A transformer's hood closes onto a sill, and nobody may be able to push a wire in through the seam. This baffle, fixed inside the hood's right side, guards the lower side seam. Quantity: 1,200 a year.

With the hood shut, x counts from the centre, height from the base, and depth forward from the tank's front plate. The hood's side has its inner face at x = 378 and its lower edge at height 124. Inside the seam the sill has an upright lip at x = 359 to 361.5, up to height 142, starting at depth 38. Nearer the plate a rim takes over, at x = 359 to 362; it stands 35 mm forward and runs on upward. The sill's front lip crosses the baffle's path at depths 458 to 470, up to height 143. The hood's front panel begins at depth 478.

Another baffle covers the seam above height 155. A front baffle makes a pocket along the hood's front panel: its roof lies at height 165, and its leg hangs at depths 427 to 429, down to height 141, and ends at x = 353.5. The hood swings up about an axis at height 919, 1 mm behind the plate's front face, and nothing may touch on the way.

A wire coming through the seam should have to climb over the sill's lip and turn down again. I bend an angle from 2 mm S235, laser-cut. Its web runs inward from the hood's side, 11 mm above the lip, and its leg hangs down behind the lip.

The leg stands 3 mm inside the lip and reaches down to height 131, so the two overlap by 11 mm. Near the plate the web would hit the rim, so it stops at depth 50. The leg alone runs on inside the rim, to 6 mm from the plate.

That part of the leg stands flat up to height 155, where the other baffle begins. A laser slit 0.5 mm wide, down to height 150, parts it from the bend. If the leg were simply cut off below the bend, at height 150, a slot 5 mm high would stay open between the rim's edge at depth 35 and the web's end at depth 50, and a wire that has climbed over the lip could go straight in.

Over the last 48 mm at the front, the leg ends at height 145 and passes 2 mm above the sill's front lip. It ends 3 mm above the side lip there, but a wire that climbs through comes into the front baffle's pocket and must still turn down to leave it. The deeper part begins at depth 430. When the swinging hood brings its corner to that lip, the corner has risen to 919 - √(898² - 459²) = 147 mm, so it clears by 4 mm.

The leg's lower rear corner has a 10 mm radius.

The model, in CadQuery:

```python
"""Right baffle. With the hood's side it makes a groove for the sill's lip; its leg runs on inside the tank's rim."""

import cadquery as cq

WIDTH = 760
WELD_GAP = 0.2
HOOD_T = 2
HOOD_R = 2
SILL_H = 125
SILL_LIP = 18
HOOD_D = 480
HOOD_TIP_R = 10  # the rear lower corners of its sides and side baffles
BAFFLE_INSET, BAFFLE_Y, BAFFLE_RISE, BAFFLE_GAP = 24, 56, 30, 6  # the last from the front plate and the sill
FRONT_BAFFLE_W = 50
BAFFLE_SLIT = 0.5  # parts the flat leg from the bend where the web stops

ON_FLOOR = (True, True, False)

# The middle line of the bent sheet
leg, top = WIDTH / 2 - BAFFLE_INSET - HOOD_T / 2, SILL_H + BAFFLE_RISE - HOOD_T / 2
half, outer_r = HOOD_T / 2, HOOD_R + HOOD_T

baffle = (
    cq.Workplane("XZ", origin=(0, -BAFFLE_GAP, 0))
    .moveTo(WIDTH / 2 - HOOD_T, top + half)
    .lineTo(leg - half + outer_r, top + half)
    .tangentArcPoint((-outer_r, -outer_r))
    .lineTo(leg - half, SILL_H + BAFFLE_GAP)
    .lineTo(leg + half, SILL_H + BAFFLE_GAP)
    .lineTo(leg + half, top - half - HOOD_R)
    .tangentArcPoint((HOOD_R, HOOD_R))
    .lineTo(WIDTH / 2 - HOOD_T, top - half)
    .close()
    .extrude(HOOD_D - HOOD_T - WELD_GAP - BAFFLE_GAP)
)

baffle = baffle.cut(
    cq.Workplane(origin=(WIDTH / 2, 0, top - 2 * HOOD_T))
    .box(4 * BAFFLE_INSET, 2 * (BAFFLE_Y - BAFFLE_GAP), BAFFLE_RISE, centered=ON_FLOOR)
)
baffle = baffle.union(  # beside the rim the leg stands flat, up to the other baffle
    cq.Workplane(origin=(leg, BAFFLE_SLIT + BAFFLE_GAP - BAFFLE_Y, top - 2 * HOOD_T))
    .box(HOOD_T, BAFFLE_Y - 2 * BAFFLE_GAP - BAFFLE_SLIT, 2 * HOOD_T + half, centered=(True, False, False))
)
baffle = baffle.cut(
    cq.Workplane(origin=(leg, -HOOD_D, SILL_H + 2))
    .box(2 * HOOD_T, 2 * FRONT_BAFFLE_W, SILL_LIP, centered=ON_FLOOR)
)

result = baffle.edges("|X").edges("<Z").edges(">Y").fillet(HOOD_TIP_R)
```
